Four screws hold a cart's control post down through its foot and the deck plate. Each needs a threaded support under the deck, which also keeps the deck from being squeezed down.

Take the datum on the support's axis, at the top face of the 8 mm steel plate that it stands on. That plate has a 10.3 mm hole there to locate it. The deck's underside lies 40 mm above. The screw is an M8 from above, and its end reaches 14 mm below the deck's underside. The nearest neighbour, a gusset, stands 9 mm from the axis.

When someone drags the cart by its post, one screw pulls with up to 2 kN. The screws come out at each battery change. 800 a year, four in each cart.

The piece is a spacer and a nut in one, and round, so I turn it from 16 mm bright bar in S235 and weld it to the plate.

The body is 40 mm long, exactly the distance from plate to deck, so the screw clamps solid steel and bends nothing. A diameter of 16 mm leaves 1 mm to the gusset and 4 mm of wall round the thread. Below, a spigot of 10 mm diameter and 5 mm length drops into the plate's hole and holds the boss in place for welding.

The M8 thread is 16 mm deep for a screw that enters by 14 mm. That is 1.75 diameters, which suits mild steel and repeated use. The hole is blind, so the spigot end stays closed. Small chamfers of 0.5 mm ease the spigot in and take the burr off the top face.

The model, in CadQuery:

```python
"""Post boss."""

from math import radians, tan
import cadquery as cq

PITCH = {3: 0.5, 4: 0.7, 5: 0.8, 6: 1, 8: 1.25, 10: 1.5, 12: 1.75}
TUBE_H = 40
BOSS_D, BOSS_SPIGOT, BOSS_SPIGOT_L, BOSS_THREAD = 16, 10, 5, 16


def turned(points):
    """A round body about z from its half section (radius, z)."""
    return cq.Workplane("XZ").polyline(points).close().revolve(360, (0, 0), (0, 1))


def drilled(d, depth, core, core_depth):
    """Room of a blind hole that runs down from z = 0: its thread or reamed length, then the drill's end."""
    return turned([(0, 0), (d / 2, 0), (d / 2, -depth), (core / 2, -depth), (core / 2, -core_depth), (0, -core_depth - core / 2 * tan(radians(20)))])


def tap_drill(d):
    return round(d - PITCH[d] + 0.01, 1)


def tap_drill_depth(d, depth):
    return depth + 2.5 * PITCH[d]


def tapped(d, depth):
    return drilled(d, depth, tap_drill(d), tap_drill_depth(d, depth))


boss = (
    cq.Workplane("XY")
    .circle(BOSS_D / 2)
    .extrude(TUBE_H)
    .faces("<Z")
    .workplane()
    .circle(BOSS_SPIGOT / 2)
    .extrude(BOSS_SPIGOT_L)
    .faces("<Z or >Z")
    .edges()
    .chamfer(0.5)
    .cut(tapped(8, BOSS_THREAD).translate((0, 0, TUBE_H)))
)

result = boss
```
